This gear drives the output gear of a small robot car and takes the hardest knocks but one. It turns freely on a fixed 2 mm steel pin. Heights count from the hub of the gear below it on the same pin, 3.3 mm in diameter, on which it rests.

- The housing's inner face is at 5.0 mm.
- Driving pinion: nylon, 15 teeth, module 0.5, 20°, shift +0.3, 11.25 mm away, toothed up to 2.15 mm.
- Output gear: nylon, 20 teeth, module 0.75, shift -0.3, 11.25 mm away, from 2.6 to 4.6 mm, tip radius 8 mm.
- Each mesh reduces 2:1.
- The motor's pinion passes 0.5 mm under the datum.
- 400 rpm in grease; 0.07 N m when a wheel is blocked at speed.

The plant needs 40,000 a year.

Acetal is the choice here because both mating gears are nylon and the bore runs on steel. The gear is moulded in one piece.

The wheel has 30 teeth of module 0.5. It is 1.8 mm thick, which keeps it 0.8 mm under the output gear that overlaps it.

The pinion has 10 teeth of module 0.75. At its pitch radius of 3.75 mm, 0.07 N m makes 19 N on one tooth. Both sets of teeth have full round roots for that shock. Nearly 2 mm of wall remains between the pinion's root and the 2.08 mm bore.

The pinion's teeth end at 4.55 mm. A 4.6 mm hub goes on to 4.85 mm, so if the gear drifts up, a smooth ring touches the housing and not the tooth ends. That leaves 0.15 mm of end play.

The part in build123d (millimetres):

```python
"""Third gear."""

import math
from build123d import *

BOX_T = 18.8
BOX_WALL = 1.3
BOX_IN = BOX_T / 2 - BOX_WALL
PIN_D = 2
RUN = 0.08
END_PLAY = 0.15
LEAD_IN = 0.3
MODULE, PRESSURE_ANGLE, SHIFT, BACKLASH = 0.5, 20, 0.3, 0.1
WHEEL_FORM = (-SHIFT, 0.8, 1.75)  # shift, tip over the pitch circle and root under it, in modules
WHEEL_TEETH = 30
LAST_MODULE = 0.75
LAST_PINION_TEETH = 10
LAST_FORM = (SHIFT, 1.3, 1)
THIRD_Z = 3.1
THIRD_FACE = 1.8
THRUST_D, THRUST_H = 4.6, 0.3  # hubs that keep the ends of the pinions' teeth off their neighbours
UP = (Align.CENTER, Align.CENTER, Align.MIN)


def polar(radius, degrees):
    return radius * math.cos(math.radians(degrees)), radius * math.sin(math.radians(degrees))


def profile(*points):
    """Half a section, from (radius, z) points, to be revolved about z."""
    with BuildSketch(Plane.XZ, mode=Mode.PRIVATE) as section:
        Polygon(*points, align=None)
    return section.sketch


def half_tooth(teeth, shift, radius, module=MODULE):
    """Half the angle that an involute tooth takes up at this radius, in degrees."""
    angle, pitch = math.radians(PRESSURE_ANGLE), module * teeth / 2
    thickness = module * (math.pi / 2 + 2 * shift * math.tan(angle)) - BACKLASH / 2
    there = math.acos(min(pitch * math.cos(angle) / radius, 1))
    return math.degrees(thickness / (2 * pitch) + math.tan(angle) - angle - math.tan(there) + there)


def spur(teeth, form, module=MODULE, round_root=False):
    """A spur gear's outline with a tooth on +x. A round root is one arc, tangent to both flanks."""
    pitch, (shift, over, under) = module * teeth / 2, form
    root, tip = pitch - module * under, pitch + module * over
    start = max(root, pitch * math.cos(math.radians(PRESSURE_ANGLE)))
    flank = [(r, half_tooth(teeth, shift, r, module)) for r in (start, 0.6 * start + 0.4 * tip, tip)]
    foot, land, step = flank[0][1], flank[-1][1], 360 / teeth
    gap = math.radians(step / 2 - foot)
    heel = root * math.cos(gap) / (1 - math.sin(gap)) if round_root else root  # where the flank begins
    with BuildSketch(mode=Mode.PRIVATE) as outline:
        with BuildLine(mode=Mode.PRIVATE) as tooth:
            for way in (1, -1):
                ThreePointArc(*[polar(r, way * angle) for r, angle in flank])
                if start > heel:
                    Line(polar(heel, way * foot), polar(start, way * foot))
            Line(polar(tip, -land), polar(tip, land))
            if round_root:
                ThreePointArc(polar(heel, foot), polar(root, step / 2), polar(heel, step - foot))
            else:
                Line(polar(root, foot), polar(root, step - foot))
        make_face([edge.rotate(Axis.Z, k * step) for k in range(teeth) for edge in tooth.edges()])
    return outline.sketch


def bore(diameter, length):
    """A gear's bore up from z = 0, with a lead-in at its foot."""
    radius = diameter / 2
    return revolve(profile((0, 0), (radius + LEAD_IN / 2, 0), (radius, LEAD_IN), (radius, length), (0, length)), Axis.Z, mode=Mode.PRIVATE)


length = BOX_IN - END_PLAY - THIRD_Z
with BuildPart() as gear:
    extrude(spur(WHEEL_TEETH, WHEEL_FORM, round_root=True), THIRD_FACE)
    pinion = spur(LAST_PINION_TEETH, LAST_FORM, LAST_MODULE, round_root=True)
    extrude(pinion.rotate(Axis.Z, 180 / LAST_PINION_TEETH), length - THRUST_H)  # a gap faces the output gear's tooth
    Cylinder(THRUST_D / 2, length, align=UP)
    add(bore(PIN_D + RUN, length), mode=Mode.SUBTRACT)

result = gear.part
```
